A servo turns a camera turret through module 1 gears of 30 and 60 teeth, and this part hangs it under the turret's bearing housing at the right centre distance, inside a dry hull, 80 times a year. With the turret's axis as origin, the housing offers four M3 threads on a 43.5 mm circle at 0, 90, 180 and 270 degrees and 2 mm pins on the same circle at 45 and 225, while a circlip 32.7 mm across turns in the middle. Just above the circlip, flush with the housing's underside, lies a bearing 37 mm across, and this part must keep its outer ring in. The servo's shaft stands at (0, 45); its 40.4 x 20 mm case runs from x -30.3 to 10.1, where the lead comes out, its ears have four holes 49.5 x 10 mm apart, it gives 2 N m, and a gear guard needs M3 threads at (±24, 28).

At the pinion's 15 mm pitch radius, 2 N m pushes the gears sideways with about 133 N and apart with 49 N, so the centre distance must not depend on screws in clearance holes. A flat 3 mm aluminium plate, laser cut, then drilled, reamed and tapped, does it.

The pin hole nearer the servo is reamed to 2.03 mm and locates the plate. The far one is 2.2 mm and only stops it turning, so the two don't fight. The servo's window is 20.2 mm across for a 20 mm case, close in the direction that sets the gears' mesh, and 41 mm long, where play does no harm. A notch 5 mm wide at its end passes the lead.

The 34.5 mm hole clears the circlip by 0.9 mm, and its rim reaches 1.25 mm under the bearing's outer ring, which it holds in. A 30 mm neck joins the round end to a 64 x 29 mm frame round the servo, and a crossbar carries the guard's threads.

The part in OpenSCAD (millimetres):

```openscad
// Servo plate.

$fn = 96;

M3_CLEAR = 3.4;
PILOT_PLAY = 0.03;
PAN_BODY_D = 50;
PAN_PLATE_PCD = 43.5;
MODULE = 1;
GEAR_TEETH = 60;
PINION_TEETH = 30;
GEAR_CENTRES = MODULE * (GEAR_TEETH + PINION_TEETH) / 2;
SERVO_PLATE_T = 3;
SERVO_PLATE_HOLE = 34.5;
SERVO_NECK = 30;
SERVO_BRIDGE = [56, 8];
SERVO_FRAME = [64, 29];
SERVO_PLAY = 0.2;
SERVO_NOTCH_W = 5;  // the servo's lead goes through the plate beside its case
SERVO_NOTCH_L = 4;
DOWEL_D = 2;
DOWEL_SEATS = [DOWEL_D + PILOT_PLAY, DOWEL_D + 0.2];  // in the servo plate: the dowel near the gears locates it, the far one only clocks it
GUARD_POST_X = 24;
GUARD_POST_Y = 28;
PAN_SERVO_LENGTH = 40.4;
PAN_SERVO_WIDTH = 20;
PAN_SERVO_AXIS = 10.1;
PAN_SERVO_PITCH = 49.5;
PAN_SERVO_ACROSS = 10;
SIDES = [-1, 1];
FILLET_R = 2;

function circle_of(d, angles) = [for (a = angles) d / 2 * [cos(a), sin(a)]];

PAN_PLATE_HOLES = circle_of(PAN_PLATE_PCD, [0, 90, 180, 270]);
DOWELS = circle_of(PAN_PLATE_PCD, [45, 225]);
GUARD_POSTS = [for (s = SIDES) [s * GUARD_POST_X, GUARD_POST_Y]];

middle = [PAN_SERVO_AXIS - PAN_SERVO_LENGTH / 2, GEAR_CENTRES];
SERVO_HOLES = [for (i = SIDES, j = SIDES) middle + [i * PAN_SERVO_PITCH, j * PAN_SERVO_ACROSS] / 2];

// Rounds the inner corners, then the outer ones
module fillet(r) {
    offset(r = r) offset(delta = -r)
        offset(r = -r) offset(delta = r)
            children();
}

module outline() {
    fillet(FILLET_R) {
        circle(d = PAN_BODY_D + 1, $fn = 192);
        translate([-SERVO_NECK / 2, 0]) square([SERVO_NECK, GEAR_CENTRES]);
        translate([0, GUARD_POST_Y]) square(SERVO_BRIDGE, center = true);
        translate(middle) square(SERVO_FRAME, center = true);
    }
}

module slot(length, width) {
    hull()
        for (s = SIDES)
            translate([s * (length - width) / 2, 0]) circle(d = width);
}

module plate() {
    linear_extrude(SERVO_PLATE_T)
        difference() {
            outline();
            translate(middle)
                square([PAN_SERVO_LENGTH + 0.6, PAN_SERVO_WIDTH + SERVO_PLAY], center = true);
            translate([PAN_SERVO_AXIS, GEAR_CENTRES])
                slot(2 * SERVO_NOTCH_L, SERVO_NOTCH_W);
            circle(d = SERVO_PLATE_HOLE, $fn = 192);
            for (p = PAN_PLATE_HOLES)
                translate(p) circle(d = M3_CLEAR);
            for (p = concat(SERVO_HOLES, GUARD_POSTS))
                translate(p) circle(r = 1.5);
            for (i = [0, 1])
                translate(DOWELS[i]) circle(d = DOWEL_SEATS[i]);
        }
}

plate();
```
